A robot's upper arm is split lengthwise. You design the removable half, which holds one end of both pivots and covers the harness (17 mm thick).

Datum: shoulder axis, x to the elbow, z from the arm's middle.

- Other half: flat at z = 28, rim radius 64 round the shoulder, y -41 to 62 at x = 215. M5 threads: (102, 47), (195, 49), (102, -38), (195, -28), (-50, ±20), (305, 4), (308, -18). 5 mm pins: (150, 49), (245, -32).
- Shoulder: bearing 40 x 52 x 7 from z = 56, then a 52 x 5 seal; a cheek at z = 70. 2.7 kN radial.
- Elbow, x = 440: turns inside z = 59; its outermost corner, 122 mm from the axis, stops at (320, 23), and on the -y side the forearm folds in to 20° from the arm, its near side 16 mm on the arm's side of the axis; on the +y side it folds in to 57°, its near side 86 mm on the arm's side. Its journal (spigot 43, flange 63, eight M4 on 53) seats at z = 68 and must shift 0.5 mm. 1 kN.
- Oval cover at z = 82: radius 54 round the elbow, 49 round (263, 9), six M4.
- Zero setting: a 5 mm gauge key enters a notch in the cheek at (0, -59) with the arm plumb, and one in the elbow at (440, -46) with the forearm square.

Coolant outside. 400 yearly.

This is a hollow, curved shell with an accurate bearing bore, so I sand cast it in A356 and mill it from both sides. The core stands on the open joint side. Walls are 5 mm with 1.5° of draft, but not everywhere. Round the harness window the metal is 16 mm thick and more, so the foundry must feed or chill it there against shrinkage. Outside the two rear screw recesses only 1.2 mm is left at the top; that lip carries nothing.

The shoulder bore is 51.98 mm, a press fit for the bearing, and 13 mm deep, which takes bearing and seal. At 2.7 kN the bearing presses it with 2700 / (52 × 7) = 7.4 MPa.

At the elbow a leg runs outside the turning joint, its inner face at z = 60.5, so 1.5 mm stays free. The journal's bore is 44 mm for the 43 mm spigot, which gives the 0.5 mm of shift. The wall there is 7.5 mm, about ten turns of M4 thread.

Columns along the wall carry the joint's screws. Six heads sink into 11 mm recesses at z = 49; the two near the fork bear at z = 64, inside the leg. A 60 mm window leads the harness from the hollow arm into the leg, under the cover.

The model, in build123d:

```python
"""Arm support."""

import functools
import math
from collections import namedtuple
from build123d import *

Cut = namedtuple("Cut", "name kind d at top bottom plane", defaults=[Plane.XY])
CENTRE = [(0, 0)]


def ring(circle, count, start=0.0, centre=(0, 0)):
    return [polar(circle / 2, start + 360 * k / count, centre) for k in range(count)]


def polar(radius, angle, centre=(0, 0)):
    return centre[0] + radius * math.cos(math.radians(angle)), centre[1] + radius * math.sin(math.radians(angle))


def paired(points):
    """The points and their mirror images about the first axis."""
    return [(x, side * y) for x, y in points for side in ((1, -1) if y else (1,))]


def within(frame, points):
    return [tuple((frame * Pos(x, y)).position)[:2] for x, y in points]


UPPER_ARM = 440  # shoulder axis (J2) to elbow axis (J3)
ELBOW_OFFSET = 35  # elbow axis to the forearm's long axis (J4)
J3_AT = (UPPER_ARM, 0)
WALL = 5
DRAFT = 1.5
CAST_FILLET = 3
STOCK = 2.5  # left on the castings for machining
SKIM = 1.6  # the same on small seats
LEAD_IN = 0.5
PRESS = 0.02  # interference of dowels, and of outer bearing rings in N7
PITCH = {3: 0.5, 4: 0.7, 5: 0.8, 6: 1.0, 10: 1.5, 25: 1.5}
CLEAR = {3: 3.4, 4: 4.5, 5: 5.5, 6: 6.6, 10: 11}
COVER_THREAD = 9
RECESS, NOTCH = 11, 10  # round a sunk screw's head; length of a zero notch, between the centres of its round ends
DOWEL = 5
ZERO_NOTCH, ZERO_DEPTH = 5, 3
Belt = namedtuple("Belt", "pitch width teeth span hub rim")
BELT = {1: Belt(5, 15, 40, 135, 2, 1.5), 2: Belt(5, 15, 32, 115, 2, 1.5), 3: Belt(5, 15, 32, 175, 2, 1.5), 4: Belt(3, 6, 40, 48, 2, 1),
        5: Belt(3, 6, 32, 105, 2, 1)}
BEARING = (40, 52, 7)
Journal = namedtuple("Journal", "d bore length spigot spigot_length flange thick circle screw count play")
JOURNAL = Journal(40, 32, 22, 43, 7.5, 63, 4, 53, 4, 8, 0.5)
Clip = namedtuple("Clip", "bore screw reach height")
CLIP_BAND = 0.8
CLIP = {link: Clip(bore, screw, bore / 2 + screw + 3, bore / 2 + CLIP_BAND + 0.2)
        for link, bore, screw in (("base", 20, 4), ("turret", 20, 4), ("upper arm", 17, 4), ("elbow", 15, 4), ("forearm", 13, 4),
                                  ("conduit", 23, 4))}
ROUND = math.sqrt(0.5)  # the fullness of a circle
CHEEK_FLOOR = 78
Oval = namedtuple("Oval", "r0 r1 length bow", defaults=[None])  # two circles, joined by tangents or by arcs of radius bow
BARREL_R, BARREL_HALF = 64, 69
BARREL_BOSS = 2 * BARREL_R - 7
ARM_SPLIT, ARM_EDGE = 28, 13
ARM_BACK = [(0, 64), (70, 60), (140, 59), (210, 62), (280, 66), (340, 60), (390, 42)]
ARM_FRONT = [(0, -64), (70, -57), (140, -45), (220, -41), (300, -47), (345, -45), (390, -34)]
CROTCH, CROTCH_LEAN, CROTCH_CORNER = (317, 0), 22, 12
J3_FOLD, FOLD_PLAY = 70, 4.5  # the crotch is cut back at the front for the folded forearm
ARM_NEAR = [(-80, 66), (40, 66), (110, 58), (220, 57), (290, 59), (460, 59)]  # half width along the arm
ARM_FAR = [(-80, 67), (40, 67), (130, 66), (200, 69), (265, 84), (330, 84), (460, 80)]
LEG, LEG_OVAL = Pos(*J3_AT) * Rot(0, 0, 177), Oval(54, 49, 177)
LEG_IN = 60
LEG_SEAT = 82
LEG_FLOOR = 68
LEG_FLARE = [(48, -45, 0, 230, 47.5, ROUND, 0.3), (62, -45, 0, 190, 47.5, ROUND, 0.3), (61, -45, 0, 100, 47.5, ROUND, 0.4),
             (61, -45, 0, 50, 47, ROUND, ROUND), (82, -45, 0, 45, 46, ROUND, ROUND)]
LEG_SCREWS = paired([(218.5, 0), (176, 41.5), (-8, 45.5), (-46.5, 0)])
ARM_SCREWS, ARM_SCREW_SEAT = [(102, 47), (195, 49), (102, -38), (195, -28), (-50, 20), (-50, -20)], 49
CROTCH_SCREWS, CROTCH_SCREW_SEAT = [(305, 4), (308, -18)], 64
ARM_DOWELS = [(150, 49), (245, -32)]
LEG_WINDOW_AT, LEG_WINDOW = (258, 10), 60
LEG_CLIP = LEG * Pos(120, -CLIP["upper arm"].reach, 77)
FORE_HALF = 51


def oval(size, inset=0.0, shorter=0.0):
    r0, r1, length = size.r0 - inset, size.r1 - inset, size.length - shorter
    r1 += shorter * (size.r0 - size.r1) / size.length
    if size.bow:
        a, b = size.bow - inset - r0, size.bow - inset - r1
        x = (length ** 2 + a * a - b * b) / (2 * length)
        y = math.sqrt(a * a - x * x)
        angles = math.degrees(math.atan2(y, -x)), math.degrees(math.atan2(y, length - x))
    else:
        angles = [math.degrees(math.acos((r0 - r1) / length))] * 2
    start, start_below, end, end_below = paired([polar(r0, angles[0]), polar(r1, angles[1], (length, 0))])
    with BuildSketch() as outline:
        with BuildLine():
            for p, q in ((start_below, end_below), (end, start)):
                RadiusArc(p, q, inset - size.bow) if size.bow else Line(p, q)
            ThreePointArc(end_below, (length + r1, 0), end)
            ThreePointArc(start, (-r0, 0), start_below)
        make_face()
    return upward(outline.face())


def upward(face):
    return face if face.normal_at().Z > 0 else -face


def rounded(width, height, radius, at=(0, 0)):
    with BuildSketch() as outline:
        with Locations(at):
            RectangleRounded(width, height, radius)
    return outline.face()


def disc(diameter, at=(0, 0)):
    return Pos(*at) * Face(Wire.make_circle(diameter / 2))


def polygon(corners):
    """An outline through (x, y) or (x, y, corner radius)."""
    with BuildSketch() as outline:
        Polygon(*[c[:2] for c in corners], align=None)
        for corner in corners:
            if len(corner) > 2:
                fillet(outline.vertices().sort_by_distance((*corner[:2], 0))[0], corner[2])
    return upward(outline.face())


def prism(face, start, end, plane=Plane.XY):
    return Solid.extrude(plane.offset(start) * face, plane.z_dir * (end - start))


def drafted(outline, start, end, plane=Plane.XY):
    """outline(inset) drawn from start to end, narrowing by the draft; it has its own size at the end."""
    spread = abs(end - start) * math.tan(math.radians(DRAFT))
    return lofted([(start, outline(-spread)), (end, outline(0))], plane, ruled=True)


def boss(diameter, at, start, end, plane=Plane.XY):
    way = 1 if end > start else -1
    spread = abs(end - start) * math.tan(math.radians(DRAFT))
    return Solid.make_cone(diameter / 2 + spread, diameter / 2, abs(end - start),
                           Plane(plane.from_local_coords((*at, start)), z_dir=plane.z_dir * way))


def lofted(levels, plane=Plane.XY, ruled=False):
    return Solid.make_loft([(plane.offset(level) * face).outer_wire() for level, face in levels], ruled)


def turned(profile):
    """A solid of revolution about Z through (radius, z) or (radius, z, fillet)."""
    return Solid.revolve(Plane.XZ * polygon(profile), 360, Axis.Z)


def blunted(solid, axis, *ends, radius=CAST_FILLET):
    """The solid with the edges of its first (0) or last (-1) face along the axis rounded."""
    return solid.fillet(radius, [edge for end in ends for edge in solid.faces().sort_by(axis)[end].edges()])


def sculpted(rows):
    """A smooth body along Y from its control sections: four conic patches, closed at both ends."""
    patches = [Face.make_bezier_surface([[(r[end], r[0], 0), (r[end], r[0], side * r[4]), (r[2], r[0], side * r[4])] for r in rows],
                                        [[1, r[fullness], 1] for r in rows])
               for end, fullness in ((1, 5), (3, 6)) for side in (1, -1)]
    return Solid(Shell(patches + [Face(Wire([patch.edges().sort_by(Axis.Y)[k] for patch in patches])) for k in (0, -1)]))


def beyond(level, way, plane=Plane.XY):
    """All that lies past a level."""
    return prism(Face.make_rect(1200, 1200), level, level + way * 600, plane)


def flank(stations, side, inset=0.0, smooth=True):
    """All that lies outside a limb's side, whose half width is given along x."""
    points = [(x, side * (half - inset)) for x, half in stations]
    with BuildSketch() as outline:
        with BuildLine():
            Spline(*points, tangents=[(1, 0), (1, 0)]) if smooth else FilletPolyline(*points, radius=60)
            Polyline(points[-1], (points[-1][0], side * 200), (points[0][0], side * 200), points[0])
        make_face()
    return prism(outline.face(), -200, 200, Plane.XZ)


def half_limb(plan, parting, side, outside, edge):
    """Half a limb: its plan drawn from the parting with draft, cut to its flank, with the edge between them rounded."""
    reach = 130
    with BuildPart() as half:
        add(lofted([(parting, plan(0)), (parting + side * reach, plan(reach * math.tan(math.radians(DRAFT))))], ruled=True))
        add(outside, mode=Mode.SUBTRACT)
        fillet([e for e in half.edges() if min(abs((e @ t).Z - parting) for t in (0, 1)) > 1], edge)
    return half.part


def cutters(cut):
    """What a machined feature takes away."""
    way, depth = (1 if cut.top > cut.bottom else -1), abs(cut.top - cut.bottom)
    if cut.kind in ("face", "pocket"):
        return [prism(cut.at(), cut.bottom, cut.top, cut.plane) if cut.at else beyond(cut.bottom, way, cut.plane)]
    if cut.kind == "notch":
        return [prism(Pos(x, y) * Rot(0, 0, angle) * oval(Oval(cut.d / 2, cut.d / 2, NOTCH)), cut.bottom, cut.top, cut.plane)
                for x, y, angle in cut.at]
    r = cut.d / 2
    if cut.kind == "vee":
        groove = prism(polygon([(-depth, cut.top), (0, cut.bottom), (depth, cut.top)]), -r, r, Plane.YZ)
        return [cut.plane * Pos(*point) * groove for point in cut.at]
    profile = [(0, 0), (r, 0), (r, -depth), (0, -depth)]
    if cut.kind == "seat":
        profile[1:2] = [(r + LEAD_IN, 0), (r, -LEAD_IN)]
    elif cut.kind == "land":
        profile = [(r, 0), (r + 16, 0), (r + 16, -depth), (r, -depth)]
    elif cut.kind == "pin":
        profile[3] = (0, -depth - r * math.tan(math.radians(30)))
    elif cut.kind in ("blind", "ream"):
        core, run_out = pilot_hole(cut)
        profile[3:] = [(core / 2, -depth), (core / 2, -depth - run_out), (0, -depth - run_out - core / 2 * math.tan(math.radians(20)))]
    tool = turned(profile)
    return [Plane(cut.plane.from_local_coords((*point, cut.top)), z_dir=cut.plane.z_dir * way) * tool for point in cut.at]


def pilot_hole(cut):
    """The drill under a tap or reamer, and how much deeper it goes."""
    return (round(cut.d - 0.2, 1), 1) if cut.kind in ("ream", "pin") else (round(cut.d - PITCH[cut.d], 2), 2 * PITCH[cut.d])


def hollowed(skin, room):
    with BuildPart() as casting:
        add(skin)
        add(room, mode=Mode.SUBTRACT)
    return casting.part


def zero_notch(radius, angle, centre, face, way, plane=Plane.XY):
    return Cut("zero notch", "notch", ZERO_NOTCH, [(*polar(radius, angle, centre), angle)], face, face + way * ZERO_DEPTH, plane)


def journal_ring(journal, centre=(0, 0)):
    return ring(journal.circle, journal.count, 180 / journal.count, centre)


leg_outline = functools.partial(oval, LEG_OVAL)


def cheek_pocket(outline, screws, floor, top):
    """The room under a cover, with a boss for each of its screws."""
    with BuildPart() as pocket:
        add(blunted(drafted(lambda inset: outline(WALL + 0.5 + inset), top, floor), Axis.Z, 0 if top > 0 else -1))
        add([boss(11, at, floor - math.copysign(1, top), top + math.copysign(1, top)) for at in screws], mode=Mode.SUBTRACT)
    return pocket.part


def foot_of(clip):
    return tuple(clip.position)[:2]


def journal_cuts(journal, at, floor, inner, stock=0):
    return [Cut("journal bore", "seat", journal.spigot + 2 * journal.play - stock, [at], floor, inner - 1),
            Cut("journal threads", "tap", journal.screw, journal_ring(journal, at), floor, inner - 1.5)]


J3_MOTOR = LEG * Pos(BELT[3].span, 0)
FOLD_FACE = Pos(*J3_AT) * Rot(0, 0, -J3_FOLD) * Pos(ELBOW_OFFSET - FORE_HALF - FOLD_PLAY, 0)


def arm_plan(inset=0.0):
    back, front = [(x, y - inset) for x, y in ARM_BACK], [(x, y + inset) for x, y in ARM_FRONT]
    with BuildSketch() as outline:
        with BuildLine():
            ThreePointArc(back[0], (inset - BARREL_R, 0), front[0])
            Spline(*front, (back[-1][0] + 25 - inset, 4), *back[::-1], tangents=[(1, 0), (-1, 0)])
        make_face()
    return upward(outline.face())


def fork_gap(grow=0.0):
    """The room between the legs, in which the elbow turns."""
    section = rounded(300 + 2 * grow, 2 * (LEG_IN + 0.5 + grow), CROTCH_CORNER + grow, (150, 0))
    gap = prism(section, -200, 200, Plane.XZ)
    return [Pos(*CROTCH) * Rot(0, 0, CROTCH_LEAN) * gap, FOLD_FACE * gap]


def arm_trunk(side, inset=0.0, past=STOCK):
    return half_limb(lambda more: arm_plan(inset + more), ARM_SPLIT - side * past, side,
                     flank(ARM_NEAR if side > 0 else ARM_FAR, side, inset), ARM_EDGE - inset)


def arm_columns(start, end, places=ARM_SCREWS + ARM_DOWELS + CROTCH_SCREWS):
    """Bosses along the wall for the screws and dowels that join the two halves."""
    columns = []
    for x, y in places:
        outward = 180 if x < 0 else 0 if x > 290 else math.copysign(90, y)
        columns.append(prism(Pos(x, y) * Rot(0, 0, outward) * rounded(26, 12, 5.9, (7, 0)), start, end))
    return columns


def arm_support_skin():
    with BuildPart() as skin:
        add(arm_trunk(1))
        add(boss(BARREL_BOSS, (0, 0), ARM_SPLIT + 20, BARREL_HALF + STOCK))
        add(J3_MOTOR * Rot(90, 0, 0) * sculpted(LEG_FLARE))
        add(LEG * drafted(leg_outline, LEG_IN - 12, LEG_SEAT + STOCK))
        add(fork_gap(), mode=Mode.SUBTRACT)
    return skin.part


def arm_support_room():
    with BuildPart() as room:
        add(arm_trunk(1, WALL, 9))
        add(fork_gap(WALL), mode=Mode.SUBTRACT)
        add(prism(disc(BEARING[1] + 14), BARREL_HALF - 16, BARREL_HALF), mode=Mode.SUBTRACT)
        add(prism(disc(LEG_WINDOW, LEG_WINDOW_AT), ARM_SPLIT + 10, LEG_SEAT))
        add(arm_columns(ARM_SPLIT - 10, LEG_FLOOR), mode=Mode.SUBTRACT)
        add([prism(disc(RECESS + 8, at), ARM_SCREW_SEAT - 6, LEG_FLOOR) for at in ARM_SCREWS], mode=Mode.SUBTRACT)
        add(prism(disc(BEARING[1] - 2 * STOCK), ARM_SPLIT, LEG_SEAT + 9))
        add(LEG * cheek_pocket(leg_outline, LEG_SCREWS, LEG_FLOOR + SKIM, LEG_SEAT + 9))
        add(boss(11, foot_of(LEG_CLIP), LEG_FLOOR, LEG_CLIP.position.Z + SKIM), mode=Mode.SUBTRACT)
    return room.part


ARM_SUPPORT_CUTS = [
    Cut("joint face", "face", 0, None, ARM_SPLIT - STOCK, ARM_SPLIT),
    Cut("dowel holes", "ream", DOWEL, ARM_DOWELS, ARM_SPLIT, ARM_SPLIT + 5.5),
    Cut("screw holes", "drill", CLEAR[5], ARM_SCREWS, ARM_SPLIT, ARM_SCREW_SEAT + 1),
    Cut("crotch screw holes", "drill", CLEAR[5], CROTCH_SCREWS, ARM_SPLIT, CROTCH_SCREW_SEAT + 1),
    zero_notch(46, -90, J3_AT, LEG_IN, 1),
    Cut("gasket face", "face", 0, None, LEG_SEAT + STOCK, LEG_SEAT),
    Cut("barrel face", "spot", 2 * BARREL_R, CENTRE, BARREL_HALF + STOCK + 1, BARREL_HALF),
    zero_notch(56, -90, (0, 0), BARREL_HALF, -1),
    Cut("bearing seat", "seat", BEARING[1] - PRESS, CENTRE, BARREL_HALF, CHEEK_FLOOR - JOURNAL.length),
    Cut("screw recesses", "spot", RECESS, ARM_SCREWS, BARREL_HALF + 1, ARM_SCREW_SEAT),
    Cut("crotch screw recesses", "spot", RECESS, CROTCH_SCREWS, LEG_FLOOR + SKIM + 1, CROTCH_SCREW_SEAT),
    Cut("journal seat", "spot", JOURNAL.flange + 2, [J3_AT], LEG_FLOOR + SKIM + 1, LEG_FLOOR),
    *journal_cuts(JOURNAL, J3_AT, LEG_FLOOR, LEG_IN),
    Cut("clip seat", "spot", 15, [foot_of(LEG_CLIP)], LEG_CLIP.position.Z + 2, LEG_CLIP.position.Z),
    Cut("clip thread", "blind", 4, [foot_of(LEG_CLIP)], LEG_CLIP.position.Z, LEG_CLIP.position.Z - COVER_THREAD),
    Cut("cover threads", "blind", 4, within(LEG, LEG_SCREWS), LEG_SEAT, LEG_SEAT - COVER_THREAD),
]
blank = hollowed(arm_support_skin(), arm_support_room())
cuts = ARM_SUPPORT_CUTS

with BuildPart() as piece:
    add(blank)
    for cut in cuts:
        add(cutters(cut), mode=Mode.SUBTRACT)

result = piece.part
```
